Design the dry hull that holds the power electronics of an underwater vehicle at 200 m (2 MPa outside) and lends it buoyancy. It lies in a cradle of 45 mm radius and is held from below by two M6 screws 514 mm apart.

A cap plugs each end. Measured inward from the hull's end face, the cap has an 85.9 mm pilot to 12 mm deep, then an 84.4 mm land to 32 mm with two O-rings of 3 mm cord on a 79.5 mm root. Each cap has an M3 thread on top and the M6 thread below, both 8 mm in, and its rim bears on the end face. A tray 74 mm wide and 470 mm long slides in and gives its heat to the wall. The hull must be earthed through the M3 screws and stand sea water. One cap carries a zinc anode on its outer face. We need 80 a year.

Stock 90 x 3 mm tube in 6061-T6 fits the cradle, conducts heat and needs no weld. Sawn to 530 mm, it puts holes 8 mm from each end exactly 514 mm apart.

As a long tube it buckles at about 2 x 69,000 / 0.91 x (3/87)³ = 6.2 MPa, three times the load. Each end is bored to 84.5 mm for the O-rings, which leaves 2.75 mm of wall and 33 MPa of hoop stress. The cap's rim passes 12.7 kN to the end face, about 27 MPa.

The first 13 mm are opened to 86 mm. The free O-rings measure 85.5 mm, so they pass the cross holes without touching and are squeezed only beyond them, by 17%. The holes are deburred inside all the same.

The outside is anodised and powder coated. The M3 countersinks are masked, so that bare metal meets the screw heads and makes the earth bond. The same bond puts the hull under the cap's zinc anode, which guards the bare spots from the sea water.

CAD program (CadQuery, mm):

```python
"""Float tube. Its axis is z, with the origin at mid-length; x is up."""

import cadquery as cq

SIDES = (-1, 1)  # the hull's two ends
CLEAR = {3: 3.4, 4: 4.5, 5: 5.5, 6: 6.6}
SINK = 2.24  # ISO 10642 head, in diameters
TUBE_D = 90
TUBE_WALL = 3
TUBE_L = 530
CAP_SEAT = 84.5
CAP_RELIEF, RELIEF_L = 86, 13  # the O-rings pass the screw holes without touching, and are squeezed only beyond them
CAP_SCREW = 8
HOLD_X = TUBE_L / 2 - CAP_SCREW

TUBE_BORE = TUBE_D - 2 * TUBE_WALL
TUBE_END = [
    (TUBE_BORE, TUBE_L / 2 - 35),
    (CAP_SEAT, TUBE_L / 2 - 34),
    (CAP_SEAT, TUBE_L / 2 - RELIEF_L - 2.5),
    (CAP_RELIEF, TUBE_L / 2 - RELIEF_L),
    (CAP_RELIEF, TUBE_L / 2 - 0.8),
    (CAP_RELIEF + 0.6, TUBE_L / 2),
    (TUBE_D, TUBE_L / 2),
]
TUBE = TUBE_END + [(d, -z) for d, z in TUBE_END[::-1]]

result = (
    cq.Workplane("XZ")
    .polyline([(d / 2, z) for d, z in TUBE])
    .close()
    .revolve(360, (0, 0), (0, 1))
    .copyWorkplane(cq.Workplane("YZ", origin=(TUBE_D / 2, 0, 0)))
    .pushPoints([(0, s * HOLD_X) for s in SIDES])
    .cskHole(CLEAR[3], SINK * 3, 90, depth=4)
    .copyWorkplane(cq.Workplane("ZY", origin=(-TUBE_D / 2, 0, 0)))
    .pushPoints([(s * HOLD_X, 0) for s in SIDES])
    .hole(CLEAR[6], depth=4)
)
```
